Two lifting columns, one each side, carry a levelling head behind a concrete machine. The beam between them hangs from the machine near its middle. Sizes are from the middle of its underside.

- Column axes lie 865 each side. Each column's foot is 90 square and stands on a 12 mm plate welded under the beam's end, from 690 outward.
- Two 50 × 50 tubes meet the front face, centred 313.5 each side and 47 up.
- Two 8 mm lugs, 15.5 to 23.5 each side, meet the front face and underside.
- A 55 × 40 junction box sits on top at the middle, with M5 screws 71 apart.
- Worst case: one column's blade strikes, 1.6 kN rearward, 495 below the beam's centre.
- Outdoors, wet; 60 a year.

The strike twists the beam with 1.6 × 495 = 792 N m, and this picks a closed section. In a box of 80 × 100 × 3 the shear is 792,000 / (2 × 77 × 97 × 3) = 18 MPa. An open channel of the same sheet would reach over 900 and fail.

The same strike bends the beam rearward. At the innermost pair of side holes, 401 mm out, the moment is 1.6 × 464 = 742 N m on about 17,300 mm³, or 43 MPa. S235 is ample and welds easily to plates, tubes and lugs.

I saw the tube to 1,600 mm. Its ends lap the column plates by 110 mm and stop 20 mm short of the columns' feet. Ten 45 mm holes pass through the front and back walls. The top has two countersunk 7 mm holes for M5 rivet nuts, since nobody can hold a nut inside a closed tube. The beam is welded up and powder coated.

The model, in build123d:

```python
"""Carrier beam. The origin lies at the tube's centre, 50 above the middle of its underside; x runs rearward, y up and z along the beam."""

import math
from build123d import *

def sin(angle):
    return math.sin(math.radians(angle))


def cos(angle):
    return math.cos(math.radians(angle))


SIDES = (1, -1)  # near, far
RIVET_NUT, RIVET_SINK = {5: (7, 11, 5.5, 4.5), 6: (9, 11.2, 6.5, 3)}, 0.6  # hole, length as set, thread, thickest wall; depth of the countersink
WALL = 3
BEAM, BEAM_HALF = (80, 100), 800
BEAM_HOLE, BEAM_HOLE_Z, BEAM_HOLE_X = 45, 55, [401, *(535 + 67 * k for k in range(4))]
EAR = 8
JUNCTION = (55, 40, 70)
X, Y, Z = Vector(1, 0, 0), Vector(0, 1, 0), Vector(0, 0, 1)
UNDER = (Align.CENTER, Align.CENTER, Align.MAX)


def at(x, y, z, up=Z, along=None):
    """A place with its z axis along up, and its x axis along along."""
    along = along or (Y if abs(up.X) > 0.9 else X)
    return Location(Plane((x, y, z), x_dir=along, z_dir=up))


def holes(places, d, depth):
    """Holes that go down from each place."""
    with Locations(*places):
        Cylinder(d / 2, depth, align=UNDER, mode=Mode.SUBTRACT)


def wall_holes(places, d, wall):
    """Holes through a flat or round wall under each place."""
    holes([place * Pos(0, 0, 1) for place in places], d, wall + 2.5)


def rivet_holes(places, d, wall=WALL):
    """Countersunk holes for rivet nuts in a tube's wall."""
    hole = RIVET_NUT[d][0]
    wall_holes(places, hole, wall)
    with Locations(*places):
        Cone(hole / 2, hole / 2 + RIVET_SINK, RIVET_SINK, align=UNDER, mode=Mode.SUBTRACT)


def box_section(w, h, wall):
    """EN 10219 hollow section."""
    with BuildSketch() as section:
        RectangleRounded(w, h, 1.5 * wall)
        RectangleRounded(w - 2 * wall, h - 2 * wall, 0.5 * wall, mode=Mode.SUBTRACT)
    return section.sketch


def ears(unit, x=0, y=0, turn=0):
    """Where the two screws of a bought box lie."""
    reach = unit[0] / 2 + EAR
    return [(x + s * reach * cos(turn), y + s * reach * sin(turn)) for s in SIDES]


w, h = BEAM
with BuildPart() as beam:
    extrude(box_section(w, h, WALL), BEAM_HALF, both=True)
    holes([at(w / 2, BEAM_HOLE_Z - h / 2, s * x, X) for s in SIDES for x in BEAM_HOLE_X], BEAM_HOLE, w)
    rivet_holes([at(y, h / 2, x, Y) for x, y in ears(JUNCTION)], 5)

result = beam.part
```
